Please design the pad under the right shoulder strap of a worn assist suit. The strap is 25 mm webbing with a 1 mm facing cloth under it; the pad lies under both, against the wearer.

Distances run along the strap from its seam on the yoke between the shoulder blades. The strap bends toward the body by 22° at 88 mm, 52° at 136, 48° at 202 and 37° at 298; the fold lines are skewed by 0, 8, 27 and 8°. A ladder lock sits at 107 mm. A chest strap is sewn on at 262 mm and a side strap at 368 mm, and both need pad beneath their stitching.

If the hip belt slips, the shoulder takes half of the suit and its help, 60 N, over about 100 mm of its length. Keep the pad under 80 mm wide, so that it clears neck and arm. It gets sweaty. 500 a year, and the left side is its mirror image.

Bare 25 mm webbing would press with 60 / (25 × 100) = 24 kPa. A pad 62 mm wide stays inside the 80 mm allowed. It would bring the pressure to about 10 kPa if it spread the load evenly, but soft padding 5 mm thick spreads it by only about its own thickness on each side of the webbing. Reckon with 60 / (35 × 100) = 17 kPa there.

It is padded fabric, 5 mm thick, cut in the flat and curved over a form, so it needs no mould. It starts 34 mm from the yoke seam and ends at 394 mm. That puts the ladder lock and both sewn straps over padding, with 26 mm left beyond the side strap's seam.

The bends follow the strap's angles and skews, rounded to a 36 mm radius at the webbing, so the pad lies on the shoulder without a crease. The corners have radii of 26 mm at the back and 22 mm at the front, which leaves no point to dig in or curl up.

The part in build123d (millimetres):

```python
"""Right shoulder pad, drawn where it sits on the worn suit: x to the wearer's right, y ahead, z up, with the origin in the wearer's middle at the hips.

The strap's seam on the yoke is SHOULDER[0]. STRUT and PAD are the suit's back struts and the back pads on them; they only serve to place the yoke.
"""

import math
from collections import namedtuple
from build123d import *

LEFT, RIGHT = SIDES = (-1, 1)
X, Y, Z = Vector(1, 0, 0), Vector(0, 1, 0), Vector(0, 0, 1)
FOOT_X, FOOT_Y, FOOT_Z = 123, -119, 85  # where the strut meets its stoop axis
LEAN = 9  # the struts lean back
PAD_AT = 276
PAD_TURN = 34
PAD_OFF = 17
RIM_H = 2
YOKE_LANDING = (-69, 63)
CLOTH, WEB = 1, 1.5  # cover fabric; webbing
YOKE_Z = 490
YOKE_LEAN = 6
SHOULDER_START, SHOULDER_SPLAY = (9, 8), 32
SHOULDER_LEGS = [(26, 5, 0), (62, 22, 0), (48, 52, 8), (66, 48, 27), (96, 37, 8)]  # straight, bend, skew of the bend
SHOULDER_BEND, SHOULDER_W, SHOULDER_T, SHOULDER_FRONT = 36, 62, 5, 96


def spot(place, *point):
    return (place * Pos(*point)).position


def turned(way, axis, degrees):
    return way.rotate(Axis((0, 0, 0), axis), degrees)


def frame(origin, way, face):
    return Location(Plane(origin, way, face))


TRUNK = Pos(0, FOOT_Y, FOOT_Z) * Rot(LEAN, 0, 0)
STRUT = {s: TRUNK * Pos(s * FOOT_X, 0, 0) for s in SIDES}
PAD = {s: STRUT[s] * Pos(0, 0, PAD_AT) * Rot(0, 0, s * PAD_TURN) * Pos(0, PAD_OFF, 0) * Rot(90, 0, 0) for s in SIDES}  # z backward
Band = namedtuple("Band", "points face radius width thick lift tips holes", defaults=(WEB, 0, (0, 0), ()))
Straight = namedtuple("Straight", "way face begin end")  # begin and end: the two corners there
Bend = namedtuple("Bend", "axis angle radius toward")  # radius at the middle of the thickness; toward: 1 if it folds to the face


def course(band):
    """The band's straights, and the bends between them."""
    points = [Vector(p) for p in band.points]
    ways = [(b - a).normalized() for a, b in zip(points, points[1:])]
    radii = band.radius if isinstance(band.radius, list) else [band.radius] * len(points)
    edges = band.width if isinstance(band.width, list) else [(-band.width / 2, band.width / 2)] * len(points)

    def corners(middle, way, face, line, k):
        return [middle + face * band.lift + line * (edge / line.dot(face.cross(way))) for edge in edges[k]]

    face = (Vector(band.face) - ways[0] * Vector(band.face).dot(ways[0])).normalized()
    begin, straights, bends = corners(points[0], ways[0], face, face.cross(ways[0]), 0), [], []
    for k, (way, onward, radius) in enumerate(zip(ways, ways[1:], radii), 1):
        axis = face.cross(onward - way).normalized()
        before, after = (w - axis * w.dot(axis) for w in (way, onward))
        axis *= math.copysign(1, before.cross(after).dot(axis))
        angle, toward = before.get_angle(after), math.copysign(1, face.dot(onward))
        back = radius * math.tan(math.radians(angle / 2)) / before.length
        straights.append(Straight(way, face, begin, corners(points[k] - way * back, way, face, axis, k)))
        bends.append(Bend(Axis(points[k] - way * back + face * toward * radius, axis), angle, radius - toward * band.lift, toward))
        face = turned(face, axis, angle)
        begin = corners(points[k] + onward * back, onward, face, axis, k)
    straights.append(Straight(ways[-1], face, begin, corners(points[-1], ways[-1], face, face.cross(ways[-1]), -1)))
    return straights, bends


def walk(start, way, face, legs):
    """Points of a band that runs through legs of (straight, bend away from its face, skew), and its way and face after them."""
    points = [start]
    for length, angle, skew in legs:
        points.append(points[-1] + way * length)
        axis = turned(face.cross(way), face, skew)
        way, face = turned(way, axis, angle), turned(face, axis, angle)
    return points, way, face


PAD_OVER = RIM_H + WEB / 2
YOKE_FACE, YOKE_UP = turned(-Y, X, -YOKE_LEAN), turned(Z, X, -YOKE_LEAN)
YOKE_CORNER = spot(PAD[RIGHT], *YOKE_LANDING, PAD_OVER)
YOKE = frame(YOKE_CORNER - X * YOKE_CORNER.X + YOKE_UP * ((YOKE_Z - YOKE_CORNER.Z) / YOKE_UP.Z), X, YOKE_FACE)
SHOULDER, CHEST_WAY, CHEST_FACE = walk(spot(YOKE, *SHOULDER_START, 0), turned(YOKE_UP, YOKE_FACE, -SHOULDER_SPLAY), YOKE_FACE, SHOULDER_LEGS)
SHOULDER.append(SHOULDER[-1] + CHEST_WAY * SHOULDER_FRONT)
SHOULDER_FLATS = course(Band(SHOULDER, YOKE_FACE, SHOULDER_BEND, 25))[0]
BLADE_WAY, BLADE_FACE = SHOULDER_FLATS[1][:2]


def on_shoulder(k, along):
    return SHOULDER[k] + SHOULDER_FLATS[k].way * along


SHOULDER_PAD = Band([on_shoulder(1, 8), *SHOULDER[2:]], BLADE_FACE, SHOULDER_BEND, SHOULDER_W, SHOULDER_T, -CLOTH - (WEB + SHOULDER_T) / 2, (26, 22))
band = SHOULDER_PAD

straights, bends = course(band)
half = band.thick / 2
with BuildPart() as piece:
    for k, straight in enumerate(straights):
        plane = Plane(straight.begin[0], straight.way, straight.face)
        outline = [plane.to_local_coords(p) for p in (straight.begin[0], *straight.end, straight.begin[1])]
        with BuildSketch(plane) as panel:
            Polygon(*[(p.X, p.Y) for p in outline], align=None)
            for tip, radius, ends in ((0, band.tips[0], outline[::3]), (len(bends), band.tips[1], outline[1:3])):
                if k == tip and radius:
                    fillet([panel.vertices().sort_by_distance(p)[0] for p in ends], radius)
            for centre, d in band.holes:
                if abs((centre := plane.to_local_coords(centre)).Z) < 0.1 + abs(band.lift):
                    with Locations((centre.X, centre.Y)):
                        Circle(d / 2, mode=Mode.SUBTRACT)
        extrude(amount=half, both=True)
        if k:
            bend, last = bends[k - 1], straights[k - 1]
            slides = [(b - a).dot(bend.axis.direction) for a, b in zip(last.end, straight.begin)]

            def section(share):
                a, b = (p + bend.axis.direction * slide * share for p, slide in zip(last.end, slides))
                out = last.face * half
                return Face(Wire.make_polygon([a - out, b - out, b + out, a + out])).rotate(bend.axis, bend.angle * share)

            if max(map(abs, slides)) < 1e-6:
                revolve(section(0), bend.axis, bend.angle)
            else:
                loft([section(step / 6) for step in range(7)])

result = piece.part
```
